We need the deck that closes the top of a small ducted drone and leads air into its four rotors. Take the deck's upper face as z 0; ducts lie at 0/90/180/270°, 72 mm from the centre.

Below it, the lower shell's rim is at z −3.5: a lobed outline 220 mm across the flats, 265 across the diagonals, wall 1.3. Duct rings end at z −12.5 with a 78.4 mm bore. Twelve nylon frame posts end at z −1, 47 mm from each duct axis at 0 and ±100°, for 2.2 mm screws that also hold the guards. Frame and deck may differ by 0.8 mm after shrinkage.

A 57 x 59 mm pack passes the middle, with a strap round it that measures 60.3 mm across at the deck. Its cover has two latches 9.4 wide at 45° and 225°; each, with the tongue behind it, reaches from 41.9 to 47.4 mm out. A 9.2 mm button sits 65 mm out at 45°, with a skirt down to z −8.5 and barbs at −10.8, and a 15.5 x 8.1 connector 60 mm out at −45°. A key must reach four screws 78 mm out between the ducts, at z −28. Build rate: 2,000 a year.

Shrinkage decides how this deck is located. A lip 2.5 mm deep inside the lower shell's rim places it, and the twelve screw holes are 3.1 mm, so a post may sit 0.45 mm off centre.

It is moulded in ABS and painted, parted at the rim. The deck is 1 mm thick, which fills the room above the posts. Each intake starts with a 2 mm radius and narrows to the duct's bore, ending 0.3 mm above the ring so that the two never fight over height.

The pack's opening is 60.8 mm square. Four tubes of 5.2 mm bore reach down to z −24.5 and guide the key to the screws. The button runs in a collar 10.3 mm deep. Two ledges near its bottom stop the button from dropping through, and its barbs catch under the rim. Tubes and collar have 0.7 mm root fillets.

The model, in CadQuery:

```python
"""Top shell. The deck's upper face, z 0 in the brief, lies at z 483.5 here.

CAGE is the outer skin of the drone's whole body, row by row from the top; the deck uses only its first three rows.
"""

import math
import cadquery as cq

TURN = 45
DRAFT = 0.6
DUCT_DRAFT = 1
ROOT_R = 0.7  # the fillet where a wall, rib or boss stands on a plate
WALL = 1.3
RIM_Z, SEAM_Z = 480, 226
CAGE = [
    # outer wall of the lobes
    [(0, 94, RIM_Z), (5, 95, RIM_Z), (15, 98, RIM_Z), (32, 103.5, RIM_Z), (51, 109.5, RIM_Z), (65, 111.5, RIM_Z), (80, 105, RIM_Z), (94.5, 94.5, RIM_Z)],
    [(0, 89.5, 468), (5, 91, 468), (15, 94.5, 468), (32, 101.5, 468), (51, 109, 468), (65, 111.2, 468), (80, 104.7, 468), (94.2, 94.2, 468)],
    [(0, 83, 450), (4.5, 84, 450), (13, 87.5, 449), (31, 97.5, 451), (51, 107.5, 454), (65.5, 110.7, 455), (80, 104.2, 455), (93.8, 93.8, 456)],
    # the lip, which rolls under into the mouth
    [(0, 77, 438), (4, 77.5, 437), (11, 80, 435), (30, 93, 439), (50.5, 105.5, 443), (66, 109.8, 445), (80.5, 103.5, 446), (93.4, 93.4, 446)],
    [(0, 72.5, 429), (4, 72, 428), (11, 76, 426.5), (30, 91.5, 433), (51, 104.5, 437.5), (66.5, 109, 440.5), (80.5, 103, 441.5), (93.1, 93.1, 442)],
    # across the mouth, and down the narrow ridge beside it
    [(0, 67, 421), (4, 67, 421), (12, 71, 423.5), (33, 86, 433), (53, 97.5, 438), (66, 101, 441), (78, 95.5, 442), (87.5, 87.5, 442.5)],
    [(0, 62, 414), (4, 62, 414), (11, 63, 416), (25, 64, 424), (38, 66, 428), (47, 65, 430), (55, 63, 431), (60, 60, 431)],
    [(0, 56, 405), (4, 56, 405), (8.5, 55, 407), (10, 46, 401), (11, 38.5, 399.5), (14, 33, 399.5), (18.5, 28, 399.5), (23, 23, 399.5)],
    # the stem: a four-pointed star
    [(0, 51.5, 398.5), (3.8, 51, 398.5), (4.8, 48, 400), (4.8, 42, 399), (5.3, 36, 398.5), (8.5, 28.5, 398.5), (13.5, 23, 398.5), (18.3, 18.3, 398.5)],
    [(0, 47.5, 392), (3.6, 47, 392), (4.4, 44, 392), (4.6, 39, 392), (5.2, 34, 392), (8.3, 28, 392), (13.3, 22.9, 392), (18.1, 18.1, 392)],
    [(0, 42, 382), (3.2, 41.5, 382), (4, 38.5, 382), (4.5, 35, 382), (5.5, 31, 382), (8.6, 26.4, 382), (13, 22, 382), (17.5, 17.5, 382)],
    [(0, 35.5, 368), (2.8, 35, 368), (3.8, 33, 368), (4.7, 30.5, 368), (6.2, 27.5, 368), (9, 24.2, 368), (12.8, 20.4, 368), (16.6, 16.6, 368)],
    # which becomes a rounded square
    [(0, 28, 344), (2.3, 27.7, 344), (3.5, 26.5, 344), (4.8, 25.2, 344), (6.5, 23.6, 344), (9, 21.2, 344), (12, 18.2, 344), (15.1, 15.1, 344)],
    [(0, 22.3, 309), (2.2, 22, 309), (3.6, 21, 309), (5.2, 19.9, 309), (7, 18.5, 309), (9, 16.8, 309), (11, 14.8, 309), (12.9, 12.9, 309)],
    [(0, 17.9, 274), (2, 17.6, 274), (3.4, 16.9, 274), (4.8, 15.9, 274), (6.2, 14.9, 274), (7.7, 13.7, 274), (9.2, 12.2, 274), (10.7, 10.7, 274)],
    [(0, 14.6, 245), (1.7, 14.3, 245), (2.9, 13.8, 245), (4, 13.1, 245), (5.1, 12.3, 245), (6.2, 11.5, 245), (7.5, 10.2, 245), (8.85, 8.85, 245)],
    [(0, 12.3, SEAM_Z), (1.5, 12.1, SEAM_Z), (2.5, 11.7, SEAM_Z), (3.5, 11.2, SEAM_Z), (4.4, 10.7, SEAM_Z), (5.3, 10, SEAM_Z), (6.4, 8.9, SEAM_Z), (7.65, 7.65, SEAM_Z)],
]
ROTOR_R = 72
THROAT_R = 38.9
FRAME_Z = 454
DUCT_TOP = 471
POST_R, POSTS = 47, (0, 100, -100)  # about a duct's axis
SHELL_BOSS_R = 78
BUTTON_R = 65
DECK_Z, DECK_T, EDGE_R, LIP_H, BELL_R = 483.5, 1, 3.5, 2.5, 2
DECK_HOLE = 3.1  # the lip places the deck; these holes, under the guards' ears, take up the 0.8 by which deck and frame shrink apart
BELL_EDGE = THROAT_R + (DECK_Z - FRAME_Z) * math.tan(math.radians(DUCT_DRAFT)) + BELL_R
FUNNEL_Z = DUCT_TOP + 0.3
WELL_D, WELL_Z = 5.2, 459  # tubes lead a key from the deck to the shell's screws
BAY_W = 60.8
BAY_R = 5.4
HATCH_W = 62.6
HATCH_R = 3.4
HATCH_CORNER = (HATCH_W / 2 - HATCH_R) * math.sqrt(2) + HATCH_R
LATCH_R = 47.4
LATCH_W = 9.4
TONGUE_T = 1
PLUG = (15.5, 8.1, 15.6)
PLUG_R = 60
BUTTON_D = 9.2
LEDGE_Z = 474.2
COLLAR_Z = 473.2
LEDGE_GAP = 6.4


def blend(points, t):
    """The point at t on the uniform cubic B-spline with these control points."""
    k = min(int(t), len(points) - 4)
    t -= k
    weights = ((1 - t) ** 3, 3 * t**3 - 6 * t**2 + 4, -3 * t**3 + 3 * t**2 + 3 * t + 1, t**3)
    return tuple(sum(p[i] * w for p, w in zip(points[k:], weights)) / 6 for i in range(3))


def polar(r, angle, z=0.0):
    return cq.Vector(r * math.cos(math.radians(angle)), r * math.sin(math.radians(angle)), z)


def spun(p, angle):
    c, s = math.cos(math.radians(angle)), math.sin(math.radians(angle))
    return cq.Vector(p.x * c - p.y * s, p.x * s + p.y * c, p.z)


def lean(height, angle=DRAFT):
    return height * math.tan(math.radians(angle))


def closed(points):
    edge = cq.Edge.makeSpline(points, periodic=True, parameters=list(range(len(points) + 1)))
    return cq.Wire.assembleEdges([edge])


def four_times(quarter):
    return closed([spun(p, -TURN - 90 * k) for k in range(4) for p in quarter])


def meridians():
    """The cage mirrored to a quarter, from ridge to ridge, as columns."""
    rows = []
    for row in CAGE:
        quarter = row + [(y, x, z) for x, y, z in row[-2::-1]]
        x, y, z = row[1]
        rows.append([(-x, y, z), *quarter, (y, -x, z)])
    beyond = lambda a, b: tuple(2 * p - q for p, q in zip(a, b))
    return [[beyond(c[0], c[1]), *c, beyond(c[-1], c[-2])] for c in zip(*rows)]


def skin_row(s, depth, level):
    """A quarter of the skin at row s, moved in flat by depth and laid at height level."""
    row = [blend(c, s) for c in meridians()]
    points = []
    for t in (j / 2 for j in range(28)):
        along = cq.Vector(blend(row, t + 0.01)) - cq.Vector(blend(row, t - 0.01))
        p = cq.Vector(blend(row, t)) - along.cross(cq.Vector(0, 0, -1)).normalized() * depth
        points.append(cq.Vector(p.x, p.y, level))
    return points


def rim(z, inset):
    """The lobes' outline at height z near the top, moved in by inset."""
    return four_times(skin_row(max(RIM_Z - z, 0) / (RIM_Z - CAGE[1][0][2]), inset, z))


def loft(wires, ruled=False):
    return cq.Workplane(obj=cq.Solid.makeLoft(wires, ruled))


def taper(d, root, tip, draft=DRAFT):
    """A round core pin that hangs between two heights: d across at its tip, wider at its root."""
    length = root - tip
    return cq.Workplane(
        obj=cq.Solid.makeCone(d / 2 + lean(length, draft), d / 2, length, cq.Vector(0, 0, root), cq.Vector(0, 0, -1))
    )


def rooted(d, root, tip, draft=DRAFT, r=ROOT_R):
    """A tapered round boss that hangs from a plate at height root, with a fillet round its root."""
    wall = d / 2 + lean(root - tip, draft)
    reach = r * math.tan(math.radians(45 - draft / 2))  # from the corner to where the fillet ends
    a = math.radians(draft)
    return (
        cq.Workplane("XZ")
        .moveTo(0, tip)
        .lineTo(d / 2, tip)
        .lineTo(wall - reach * math.sin(a), root - reach * math.cos(a))
        .tangentArcPoint((wall + reach, root), relative=False)
        .lineTo(0, root)
        .close()
        .revolve(360, (0, 0, 0), (0, 1, 0))
    )


def around(feature, r, count=4, start=0):
    """Copies of a feature, evenly spaced about the z axis."""
    shape = feature.val()
    return cq.Workplane("XY").polarArray(r, start, 360, count).eachpoint(lambda loc: shape.moved(loc))


guard_posts = [spun(polar(POST_R, a) + cq.Vector(ROTOR_R, 0, 0), 90 * k).toTuple()[:2] for k in range(4) for a in POSTS]

ceiling, bore, bell = DECK_Z - DECK_T, THROAT_R + lean(DUCT_TOP - FRAME_Z, DUCT_DRAFT), BELL_EDGE
funnel = rooted(2 * (bore + DECK_T), ceiling, FUNNEL_Z, DUCT_DRAFT, BELL_R - DECK_T)
bell_mid = polar(BELL_R, 135) + cq.Vector(bell, DECK_Z - BELL_R, 0)
intake = (
    cq.Workplane("XZ")
    .moveTo(0, DUCT_TOP)
    .lineTo(bore, DUCT_TOP)
    .lineTo(bell - BELL_R, DECK_Z - BELL_R)
    .threePointArc((bell_mid.x, bell_mid.y), (bell, DECK_Z))
    .lineTo(0, DECK_Z)
    .close()
    .revolve(360, (0, 0, 0), (0, 1, 0))
)

# the button's guide, with a lead-in; the ledges stop it, and its arms pass between them
ledges = (
    cq.Workplane("XY", origin=(0, 0, COLLAR_Z))
    .rarray(1, LEDGE_GAP + BUTTON_D, 1, 2)
    .box(BUTTON_D, BUTTON_D, LEDGE_Z - COLLAR_Z, centered=(True, True, False))
)
collar = (
    taper(BUTTON_D + 0.2, DECK_Z, COLLAR_Z)
    .cut(ledges)
    .union(taper(BUTTON_D + 0.3, DECK_Z, DECK_Z - 0.5, 45))
)

inner = lambda z, inset: four_times(skin_row(0.2, WALL + inset, z))
cove = [inner(ceiling - DECK_T + p.y, 1.5 + DECK_T - p.x) for p in (polar(DECK_T, a) for a in range(0, 91, 15))]  # the rim runs into the deck with a radius equal to the deck's thickness
shell = (
    loft([rim(RIM_Z + polar(EDGE_R, a).y, EDGE_R - polar(EDGE_R, a).x) for a in (0, 15, 30, 45, 60, 75, 90)])
    .union(loft([rim(RIM_Z - LIP_H, WALL + 0.3), rim(RIM_Z, WALL + 0.2)], ruled=True))  # locating lip
    .cut(loft([inner(RIM_Z - LIP_H - 1, 1.3), cove[0]], ruled=True))
    .cut(loft(cove))
    .union(around(funnel, ROTOR_R))
    .cut(around(intake, ROTOR_R))
)

deck = cq.Workplane("XY", origin=(0, 0, DECK_Z))
bay = deck.rect(BAY_W, BAY_W).extrude(-DECK_T).edges("|Z").fillet(BAY_R)
holes = deck.pushPoints(guard_posts).circle(DECK_HOLE / 2).extrude(-DECK_T)
latch_l = LATCH_R - HATCH_CORNER + TONGUE_T + 0.2
latches = (
    deck.polarArray(LATCH_R + 0.1 - latch_l / 2, 45, 360, 2)
    .rect(latch_l, LATCH_W + 0.4)
    .extrude(-DECK_T)
)
plug = (
    deck.polarArray(PLUG_R, -45, 360, 1)
    .rect(PLUG[0] + 1.4, PLUG[1] + 1.4)
    .extrude(-DECK_T)
    .edges("|Z")
    .fillet(1)
)
shell = shell.cut(bay).cut(holes).cut(latches).cut(plug)

shell = (
    shell.union(around(rooted(WELL_D + 2.2, ceiling, WELL_Z), SHELL_BOSS_R, start=45))
    .cut(around(taper(WELL_D, DECK_Z, WELL_Z), SHELL_BOSS_R, start=45))
    .union(around(rooted(BUTTON_D + 2.2, ceiling, COLLAR_Z), BUTTON_R, 1, 45))
    .cut(around(collar, BUTTON_R, 1, 45))
)

result = shell
```
